Lift pulls a drone's rotor upward, off the motor it sits on, and this part has to hold it down. The rotor's hub is 21 mm across and 7 mm thick, with two holes 12 mm apart, centred on the axis. Two M3 x 12 button-head screws, with heads 5.7 mm across, go through part and hub into threads 4 mm deep in the motor's bell. The rotor gives up to 38 N at 8,000 rpm, so the part must run true and in balance. It sits outdoors on top of the hub with free space above. Four rotors on each of 100 aircraft a year make 400.

A round part that spins at 8,000 rpm is best turned: balance then comes from the process. Aluminium 6061-T6 is light and stays stiff under the screw heads, where a plastic would creep and let the clamp go slack.

The flange is 19 mm across, inside the hub's edge, and 1.6 mm thick. That leaves 12 - 7 - 1.6 = 3.4 mm of screw in the bell's 4 mm thread, so the screws hold without touching bottom. Each carries 19 N of lift, about 1 MPa under its head. Tightening presses far harder: 0.6 N m pulls an M3 screw with about 1,000 N, which is 57 MPa on the 17.5 mm2 under its head. The aluminium yields at about 240 MPa, so it bears that.

The two 3.2 mm holes are drilled in a jig, 6 mm either side of the axis. A post 5 mm across, with a 2 mm rounded end, stands in the middle; its tip is 12 mm above the hub and 10.4 mm above the flange. A 6 mm post would clear the screw heads by only 0.15 mm, and that is too little: a common turning tool leaves a radius of 0.4 mm at the post's foot, and the heads would ride on it instead of lying flat. At 5 mm across, the gap is 0.65 mm, enough for that radius and for the screws' 0.1 mm of play to each side in their holes.

CAD program (FreeCAD, mm):

```python
"""Rotor cap."""

import FreeCAD as App
import Part
from FreeCAD import Vector

HUB_SCREWS = 12
CAP_D, CAP_FLANGE, CAP_HOLE, POST_D, POST_H, POST_R = 19, 1.6, 3.2, 5, 12, 2

post = Part.makeCylinder(POST_D / 2, POST_H)
top_edge = [e for e in post.Edges if e.CenterOfMass.z > POST_H - 0.01]
post = post.makeFillet(POST_R, top_edge)

cap = post.fuse(Part.makeCylinder(CAP_D / 2, CAP_FLANGE)).removeSplitter()
for x in (-HUB_SCREWS / 2, HUB_SCREWS / 2):
    cap = cap.cut(Part.makeCylinder(CAP_HOLE / 2, CAP_FLANGE, Vector(x, 0, 0)))

result = cap
Part.show(result)
```
